- Drives the input shaft of a planetary reducer in a robot finger's hinge.
- Datum: hinge axis; height 0 is the outer face of a fixed steel disc below the part.
- Input shaft: 2.015 mm over its knurl, ending at height 1.15.
- Two fixed posts stand beside the part, their inner faces 6 mm from the axis. A cover lies at height 1.3.
- It is turned by bronze idlers, module 0.3, 20°, shift -0.3: 26 teeth at 9.3 mm, or 20 teeth at 8.4 mm, from height 0.15 to 1.15. Behind each sits a 12-tooth pinion.
- Wanted: 3:1 from pinion to this shaft.
- Torque 8.3 mN m peak, at up to 4,570 rpm. Greased.
- 3,000 pieces a year.

A ratio of 3:1 from 12 teeth means 36, and both idler distances agree with that. The limit is the pair of posts. With module 0.3 and a shift of +0.3 the tip radius is 5.4 + 1.3 x 0.3 = 5.79 mm, 0.21 mm inside them. Two teeth more would reach 6.09 mm and strike.

The torque is small: 8.3 / 5.4 = 1.5 N at the teeth, or about 13 MPa over 1 mm of width. I still use 42CrMo4, because the bore is pressed on a knurled shaft and steel teeth pair well with bronze idlers.

It is a plain disc, turned and hobbed, 1 mm thick, with a 2 mm bore and no hub. Its faces stay 0.15 mm from the disc below and from the cover above.

The part in CadQuery (millimetres):

```python
"""Wheel. Z = 0 is its lower face, which lies at height 0.15 in the hinge."""

from math import acos, cos, degrees, pi, radians, sin, tan
import cadquery as cq

GEAR_W = 1
MODULE, PINION_Z, WHEEL_Z, IDLER_Z, END_IDLER_Z = 0.3, 12, 36, 26, 20
BACKLASH, SHIFT = 0.1, {PINION_Z: 0.3, WHEEL_Z: 0.3, IDLER_Z: -0.3, END_IDLER_Z: -0.3}  # in modules
SHAFT_D = 2


def polar(r, angle):
    return r * cos(radians(angle)), r * sin(radians(angle))


def gear_outline(module, teeth):
    """Involute spur gear, 20 degrees, with a tooth on +X."""
    pitch, shift = module * teeth / 2, SHIFT.get(teeth, 0)
    base, root, tip = pitch * cos(radians(20)), pitch + (shift - 1.25) * module, pitch + (shift + 1) * module
    roll = lambda r: tan(acos(base / r)) - acos(base / r)
    half = lambda r: degrees((pi / 2 + 2 * shift * tan(radians(20)) - BACKLASH) / teeth + roll(pitch) - roll(max(r, base)))
    start = base if base > root + 0.2 * module else root
    point = lambda r, side, k: polar(r, 360 * k / teeth + side * half(r))

    outline = cq.Workplane("XY").moveTo(*point(root, -1, 0))
    for k in range(teeth):
        if k > 0:
            outline = outline.lineTo(*point(root, -1, k))
        if start > root:
            outline = outline.lineTo(*point(start, -1, k))
        outline = (
            outline.threePointArc(point(pitch, -1, k), point(tip, -1, k))
            .lineTo(*point(tip, 1, k))
            .threePointArc(point(pitch, 1, k), point(start, 1, k))
        )
        if start > root:
            outline = outline.lineTo(*point(root, 1, k))
    return outline.close()


teeth = WHEEL_Z
bore = SHAFT_D

result = (
    gear_outline(MODULE, teeth)
    .extrude(GEAR_W)
    .faces(">Z")
    .workplane(origin=(0, 0, GEAR_W))
    .hole(bore)
)
```
